A 370 kg instrument base floats on air with its underside 32 mm above the top of a 6 mm deck, which belongs to a welded and coated mild steel frame; at four places a 24 mm round sleeve hangs from the base and passes down through the deck. This part stands on the deck around one sleeve, stops the base after 3 to 5 mm of sideways travel, because a valve stands only 5.5 mm away, and catches it after it has sunk 3 to 5 mm when the air fails. Two diagonally opposite parts may then carry everything, about 2 kN each; 160 are needed a year, and the hole in the deck can be cut to suit.

Both stops can come from one plain ring. I choose 4 mm of travel, in the middle of the allowed band and 1.5 mm short of the valve. Around a 24 mm sleeve that means a 32 mm bore, and under a base 32 mm up it means a height of 28 mm.

Tube of 40 mm outside diameter with a 4 mm wall has exactly this bore, so the ring needs only two square saw cuts and no turning. S235 welds straight to the deck.

The section is π/4 × (40² − 32²) = 452 mm², so 2 kN presses it with 4.4 MPa. Strength does not set the wall; the wall gives the base a 4 mm edge to land on.

CAD program (CadQuery, mm):

```python
"""Stop ring. Without air the slab rests on these."""

import cadquery as cq

DECK_Z = 750
STOP_TUBE = (40, 4)
STOP_GAP = 4
SLAB_ZS = (782, 812)
STOP_BORE = STOP_TUBE[0] - 2 * STOP_TUBE[1]
outside = STOP_TUBE[0]
bore = STOP_BORE
high = SLAB_ZS[0] - STOP_GAP - DECK_Z

ring = (
    cq.Workplane("XY")
    .circle(outside / 2)
    .circle(bore / 2)
    .extrude(high)
)

result = ring
```
